On one side of a robot's upper arm there is an open, bean-shaped channel full of wiring and plugs. I need the cover for it, 1,500 a year, flame retardant and fit for IP40 indoors.

The datum is the elbow axis, x to the rear and z up the arm. The channel is 77 mm wide. Its centreline is an arc through (0, 0), (23.5, -68) and (34, -139), with round ends. The rim is flat and lies 65 mm from the arm's mid-plane. Posts level with the rim carry M3 threads, 6.5 mm deep, at (30, 22.6), (-34.5, 14.7), (-14.5, -62), (57, -50), (-3, -131) and (69, -119).

The harness stands up to 10.5 mm proud of the rim near the centreline. Nothing may reach further than 110 mm from the mid-plane. Fitters take the cover off to unplug the arm, and people will bump into it.

A domed shell that repeats at 1,500 a year is worth a mould, so it is injection moulded in flame-retardant ABS, coloured through so that scratches don't show.

The outline follows the channel's arc and is 84 mm wide, so it overlaps the rim by 3.5 mm all round and its whole wall has a seat. It rises 15 mm. With a 2.2 mm wall that leaves 12.8 mm inside over the harness, and the outside is 80 mm from the mid-plane. The sides lean in from the rim, so the shell draws from the mould without extra draft.

Six bosses, 9.4 mm across at the rim, stand on the threaded posts. Their heads are sunk, with 3 mm of plastic under each, so an M3 x 8 screw has 5 mm of thread. At the two bosses nearest the elbow axis the flank slopes away so soon that a cap head, 3 mm high, would stand about 0.8 mm out of it. The screws must therefore have button heads, 1.65 mm high, which stay within the flank.

A gate mark on the rim would hold the cover off its seat. It is therefore gated into a 1.3 mm rib inside, which overhangs the open channel.

CAD program (build123d, mm):

```python
"""Near arm cover.

The rim lies on y = 0 and the crown points toward -y. z counts from the shoulder axis: the elbow axis, J3, is at x = 0, z = 305.
The shoulder, hub and forearm domes belong to other covers, which share this code.
"""

import math
from collections import namedtuple
from functools import cache
from build123d import *

def polar(d, angles, at=(0, 0)):
    """Points on a circle of diameter d."""
    return [(at[0] + d / 2 * math.cos(math.radians(a)), at[1] + d / 2 * math.sin(math.radians(a))) for a in angles]


def spaced(count, first=0):
    return tuple(first + 360 * k / count for k in range(count))


def oblong(u0, v0, u1, v1, r):
    return [(u0, v0, r), (u1, v0, r), (u1, v1, r), (u0, v1, r)]


def turned(points, angle, at=(0, 0)):
    """Points or corners turned about the origin, then moved to at."""
    c, s = math.cos(math.radians(angle)), math.sin(math.radians(angle))
    return [(at[0] + p[0] * c - p[1] * s, at[1] + p[0] * s + p[1] * c, *p[2:]) for p in points]


J2_HEIGHT = 345
ARM_LENGTH = 305
FOREARM_LENGTH = 300
J3_AT = (0, ARM_LENGTH)
CLEAR = {2: 2.4, 2.5: 2.9, 3: 3.4, 4: 4.5, 5: 5.5, 8: 9}  # ISO 273, medium
Belt = namedtuple("Belt", "gear_teeth motor_teeth teeth width face rim")
BELT_3 = Belt(33, 30, 127, 9, 10, 0.8)
BELT_PITCH = 3


def belt_layout(belt):
    """Pitch radii at gear and motor, the slope of the runs, and the centre distance."""
    r1, r2 = (n * BELT_PITCH / (2 * math.pi) for n in belt[:2])
    free = belt.teeth * BELT_PITCH - math.pi * (r1 + r2)
    centres = (free + math.sqrt(free ** 2 - 8 * (r1 - r2) ** 2)) / 4
    return r1, r2, math.asin((r1 - r2) / centres), centres


COVER_WALL, COVER_FLOOR = 2.2, 3  # wall; what lies under a screw head
COVER_BOSS = 9.4
COVER_RECESS = 6.4
GATE_RIB = 1.3  # a cover is gated into a rib that overhangs the casting's seat, so that the vestige stands free
CHEEK_R = 60.5
SHOULDER_ROWS = [(177, 82.8, 82.6, 2), (207, 85, 87.5, 2), (232, 85, 91, 2.1), (255, 82, 93, 2.25), (280, 70, 97, 3), (310, 62.5, 101, 5.5), (J2_HEIGHT, CHEEK_R, 106, 9)]
SHOULDER_SIDE = 81
SHOULDER_LEDGE = 207.5
HUB_COVER_R = 54.6
HUB_COVER_RIM = 5
HUB_COVER_CROWN = 8
SHOULDER_CROWN = [(SHOULDER_LEDGE + 0.5, 6.5), (232, 10), (255, 12.5), (280, 15), (310, 17.5), (J2_HEIGHT, 18)]  # the cover's height
EYE_NOTCH = (0, 54, 218.5)  # cheek and cover step over the pad: from x, to x, up to z


def ledge(gap, top):
    """Everything above the shoulder's ledge and its eye pad."""
    x0, x1, z0, z1 = EYE_NOTCH[0] - gap, EYE_NOTCH[1] + gap, SHOULDER_LEDGE + gap, EYE_NOTCH[2] + gap
    return [(-105, z0, 9), (x0 - 1, z0, 8.5), (x0 + 8, z1, 12), (x1 - 8, z1, 12), (x1 + 1, z0, 8.5), (105, z0, 9), (105, top, 9), (-105, top, 9)]


J3_BELT_ANGLE = -76.3  # from J3 toward its motor
J3_MOTOR_AT = polar(2 * belt_layout(BELT_3)[3], [J3_BELT_ANGLE], J3_AT)[0]
ARM_SPINE = [J3_AT, (23.5, 237), J3_MOTOR_AT]
ARM_COVER_RINGS = [(0, 42), (4, 40.8), (8, 37.6), (11.2, 32), (13.4, 24), (14.6, 15), (15, 6)]  # height, half width
ARM_COVER_SCREWS = polar(75, (37, 157), J3_AT) + [(-14.5, 243), (57, 255), (-3, 174), (69, 186)]
J4_SEAM = 162
FORE_REAR = J4_SEAM + 0.8 - FOREARM_LENGTH
FORE_R = 44
FORE_COVER_RINGS = [(0, 42.8), (4, 41.7), (8, 39.2), (11.3, 35.4), (13.3, 31), (14, 26)]  # height, half width
FORE_COVER_RISE, FORE_COVER_RAMP = 4, (-52, -30)  # the raised end over the wrist
SIDES = {"+X": (1, 0, 0), "-X": (-1, 0, 0), "+Y": (0, 1, 0), "-Y": (0, -1, 0), "+Z": (0, 0, 1), "-Z": (0, 0, -1)}


def point(side, level, p):
    xyz = list(p[:2])
    xyz.insert("XYZ".index(side[-1]), level)
    return Vector(*xyz)


def spot(side, level, p=(0, 0)):
    """A place on a face, with its z axis pointing out of that side."""
    return Plane(point(side, level, p), x_dir=(0, 1, 0) if side[1] == "X" else (1, 0, 0), z_dir=SIDES[side]).location


def spots(side, level, points):
    return [spot(side, level, p) for p in points]


def corners_of(outline):
    """For each corner of an outline: where its arc starts, its middle, its end and its centre."""
    found = []
    for before, corner, after in zip(outline[-1:] + outline[:-1], outline, outline[1:] + outline[:1]):
        p, r = Vector(*corner[:2]), corner[2]
        a, b = (Vector(*before[:2]) - p).normalized(), (Vector(*after[:2]) - p).normalized()
        half, inward = math.acos(a.dot(b)) / 2, (a + b).normalized()
        found.append([tuple(v)[:2] for v in (p + a * r / math.tan(half), p + inward * (r / math.sin(half) - r), p + b * r / math.tan(half), p + inward * r / math.sin(half))])
    return found


def wire(axis, level, outline):
    corners, edges = [[point(axis, level, p) for p in c] for c in corners_of(outline)], []
    for (start, middle, end, _), following in zip(corners, corners[1:] + corners[:1]):
        if (end - start).length > 1e-6:
            edges.append(Edge.make_three_point_arc(start, middle, end))
        if (following[0] - end).length > 1e-6:
            edges.append(Edge.make_line(end, following[0]))
    return Wire(edges)


def grown(outline, by):
    """An anticlockwise outline moved outward."""
    out = []
    for before, corner, after in zip(outline[-1:] + outline[:-1], outline, outline[1:] + outline[:1]):
        p = Vector(*corner[:2])
        a, b = (p - Vector(*before[:2])).normalized(), (Vector(*after[:2]) - p).normalized()
        p += Vector(a.Y + b.Y, -a.X - b.X) * by / (1 + a.dot(b))
        out.append((p.X, p.Y, corner[2] and corner[2] + by * math.copysign(1, a.cross(b).Z)))
    return out


def prism(axis, start, end, outline, draft=0):
    """An outline drawn from start to end along an axis, widening by the draft angle."""
    if draft:
        return Solid.make_loft([wire(axis, start, outline), wire(axis, end, grown(outline, abs(end - start) * math.tan(math.radians(draft))))], True)
    return Solid.extrude(Face(wire(axis, start, outline)), point(axis, end - start, (0, 0)))


def rod(axis, start, end, d, at=(0, 0), end_d=None):
    """A cylinder or cone from start to end along an axis."""
    base = Plane(spot(("+" if end > start else "-") + axis[-1], start, at))
    return Solid.make_cylinder(d / 2, abs(end - start), base) if end_d is None else Solid.make_cone(d / 2, end_d / 2, abs(end - start), base)


def lathed(profile):
    """A solid of revolution about z from corners (diameter, z)."""
    return Solid.revolve(Face(Wire.make_polygon([(d / 2, 0, z) for d, z in profile])), 360, Axis.Z)


def eased(rows, count):
    """Rows at even steps, on curves that pass through the given ones and never overshoot them."""
    steps = [math.dist(a[:3], b[:3]) for a, b in zip(rows, rows[1:])]
    rates = [[(v - u) / h for u, v in zip(a, b)] for a, b, h in zip(rows, rows[1:], steps)]
    slopes = [rates[0], *([2 * p * q / (p + q) if p * q > 0 else 0 for p, q in zip(a, b)] for a, b in zip(rates, rates[1:])), rates[-1]]
    out = []
    for i in range(count):
        s, k = i * sum(steps) / (count - 1), 0
        while k < len(steps) - 1 and s > steps[k]:
            s, k = s - steps[k], k + 1
        t, h = s / steps[k], steps[k]
        out.append([(1 + 2 * t) * (1 - t) ** 2 * a + t * (1 - t) ** 2 * h * p + t * t * (3 - 2 * t) * b + t * t * (t - 1) * h * q for a, b, p, q in zip(rows[k], rows[k + 1], slopes[k], slopes[k + 1])])
    return out


def oval(z, x, a, b, full, lean=0, far=None):
    """A section at height z about x: half sizes a and b, or far toward +y; full 2 is an ellipse, 7 nearly square; its flanks lean in for draft."""
    count, points = 48, []
    for c, s in polar(2, spaced(count, -7.5 if far else 7.5)):
        r = (abs(c) ** full + abs(s) ** full) ** (-1 / full)
        points.append(Vector(x + a * r * c, ((far if far and s > 0 else b) - lean * a * r * abs(c)) * r * s, z))
    return Wire([Edge.make_spline(points, periodic=True, parameters=list(range(count + 1)))])


def bean(level, spine, r, axis="Y"):
    """A curved slot of half width r at that level, along the arc through three points."""
    arc = Edge.make_three_point_arc(*(point(axis, level, p) for p in spine))
    left, right = ([arc @ t + (arc % t).cross(point(axis, way * r, (0, 0))) for t in (0, 0.5, 1)] for way in (1, -1))
    return Wire([Edge.make_three_point_arc(*left), Edge.make_three_point_arc(left[2], arc @ 1 + (arc % 1) * r, right[2]),
                 Edge.make_three_point_arc(*right[::-1]), Edge.make_three_point_arc(right[0], arc @ 0 - (arc % 0) * r, left[0])])


def barrel_end(r):
    """Rise and half length of the sections that close a round end."""
    return [(r * math.sin(math.radians(a)), r * math.cos(math.radians(a))) for a in (11, 22, 33, 44, 55, 66, 77, 88)]


def fore_outline(y, r, rear):
    ends = [Vector(r, y, 0), Vector(r, y, rear), Vector(-r, y, rear), Vector(-r, y, 0)]
    return Wire([*Wire.make_polygon(ends, close=False).edges(), Edge.make_three_point_arc(ends[3], (0, y, r), ends[0])])


@cache
def shoulder_dome(wall=0):
    half = lambda a, b, full: a * (1 - (SHOULDER_SIDE / b) ** full) ** (1 / full) - 0.3
    rows = eased([(z, half(*row[1:]), crown, 2 + 0.1 * k) for k, ((z, crown), row) in enumerate(zip(SHOULDER_CROWN, SHOULDER_ROWS[1:]))], 13)
    _, r, crown, full = rows[-1]
    rows = [(z + wall * (k == 0), a - wall, h - wall, n) for k, (z, a, h, n) in enumerate(rows)]
    rows += [(J2_HEIGHT + rise, a, (crown - wall) * (1 - (rise / (r - wall)) ** full) ** (1 / full), full) for rise, a in barrel_end(r - wall)]
    with BuildPart() as dome:
        add(Solid.make_loft([oval(z, 0, a, h, n) for z, a, h, n in rows]))
        add(prism("Y", -1 if wall else 0, 25, grown(ledge(0, 420), -0.6 - wall), -2), mode=Mode.INTERSECT)
    return dome.part


@cache
def hub_dome(wall=0):
    r, rim, crown = HUB_COVER_R - wall, HUB_COVER_RIM - wall, HUB_COVER_CROWN - wall
    with BuildPart() as dome:
        with BuildSketch() as section:
            with BuildLine():
                Polyline((0, crown), (0, -wall), (r, -wall), (r - 0.3, rim))
                TangentArc((0, crown), (r - 0.3, rim), tangent=(1, 0))
            make_face()
            fillet(section.vertices().sort_by(Axis.X)[-2], 2.6 - wall)
        revolve(axis=Axis.Y)
    return Pos(0, 0, J2_HEIGHT) * dome.part


def shelled(rings, wall):
    """Rings (height, half width) moved inward by a wall."""
    out = []
    for k, (h, r) in enumerate(rings):
        (h0, r0), (h1, r1) = rings[max(k - 1, 0)], rings[min(k + 1, len(rings) - 1)]
        run = math.hypot(h1 - h0, r1 - r0)
        out.append((h + wall * (r1 - r0) / run, r - wall * (h1 - h0) / run))
    return out


@cache
def arm_dome(wall=0):
    return Solid.make_loft([bean(h, ARM_SPINE, r) for h, r in shelled(ARM_COVER_RINGS, wall)])


@cache
def forearm_dome(wall=0):
    low, (z0, z1) = FORE_COVER_RINGS[-1][0], FORE_COVER_RAMP
    high = low + FORE_COVER_RISE
    rings = [(h * high / low, r) for h, r in FORE_COVER_RINGS]
    with BuildPart() as dome:
        add(Solid.make_loft([fore_outline(h, r, FORE_REAR - 3) for h, r in shelled(rings, wall)]))
        dish = [wire("Y", h - wall, [(-r, -200, 0), (r, -200, 0), (r, z, r - 1), (-r, z, r - 1)]) for h, r, z in ((low, 34, z0), (high + 0.5, 58, z1 + 2))]
        add(Solid.make_loft(dish, True), mode=Mode.SUBTRACT)  # the side is dished behind the wrist
        add(prism("X", -50, 50, grown([(-5, FORE_REAR - 0.1, 0), (low + 1.5, FORE_REAR + 0.7, 6), (high + 8, -40, 0), (high + 8, 60, 0), (-5, 60, 0)], -wall)), mode=Mode.INTERSECT)
    return dome.part


GATE_RIB_END = {hub_dome: (38, J2_HEIGHT), shoulder_dome: (41, J2_HEIGHT), arm_dome: (66, J3_MOTOR_AT[1])}  # x, z; from there the rib runs along +x into the wall


def faces_beside(shape):
    """The faces that meet in each edge."""
    beside = {}
    for face in shape.faces():
        for edge in face.edges():
            beside.setdefault(edge, []).append(face)
    return beside


def creases(shape, angle):
    """The edges at which the surface turns by more than that angle, with their faces."""
    return {edge: faces for edge, faces in faces_beside(shape).items() if len(faces) == 2 and faces[0].normal_at(edge @ 0.5).get_angle(faces[1].normal_at(edge @ 0.5)) > angle}


def cover_boss(dome, at):
    """The two at the square end of a forearm cover fill their corners."""
    if dome is forearm_dome and at[1] < FORE_REAR + COVER_BOSS:
        (x, z), r = at, COVER_BOSS / 2
        x0, x1 = sorted((x - math.copysign(r, x), math.copysign(FORE_R + r, x)))
        return prism("Y", -2, 24, oblong(x0, FORE_REAR - r, x1, z + r, r), 1)
    return rod("Y", -2, 24, COVER_BOSS, at, COVER_BOSS + 0.9)


def cover_hollows(dome, screws):
    """What the core forms, and what the cavity's pins form."""
    with BuildPart() as room:
        add(dome(COVER_WALL))
        add([cover_boss(dome, p) for p in screws], mode=Mode.SUBTRACT)
        if dome is forearm_dome:  # it takes the knocks beside the tool, so its inside corners are rounded
            fillet([edge for edge in creases(room.part, 30) if edge.center().Y > 0.5], COVER_WALL / 2)
            for x, z in screws[-2:]:  # the filled corners are cored out
                add(prism("Y", 5.5, -0.2, turned(oblong(-0.8, -2.4, 0.8, 2.4, 0.6), 0, (x + math.copysign(COVER_RECESS / 2 + 2.1, x), z)), 1))
        if dome in GATE_RIB_END:
            add(prism("Y", -2, 24, turned(oblong(0, -GATE_RIB / 2, 25, GATE_RIB / 2, 0.3), 0, GATE_RIB_END[dome]), 0.6), mode=Mode.SUBTRACT)
    recess = lathed([(0, -0.5), (CLEAR[3], -0.5), (CLEAR[3] + 0.1, COVER_FLOOR), (COVER_RECESS, COVER_FLOOR), (COVER_RECESS + 0.7, 23), (0, 23)])
    return room.part, [place * recess for place in spots("+Y", 0, screws)]


@cache
def cover(dome, *screws):
    room, recesses = cover_hollows(dome, screws)
    with BuildPart() as shell:
        add(dome())
        add([room, *recesses], mode=Mode.SUBTRACT)
    return shell.part


def make_far_arm_cover():
    return cover(arm_dome, *ARM_COVER_SCREWS)


result = mirror(make_far_arm_cover(), Plane.XZ)
```
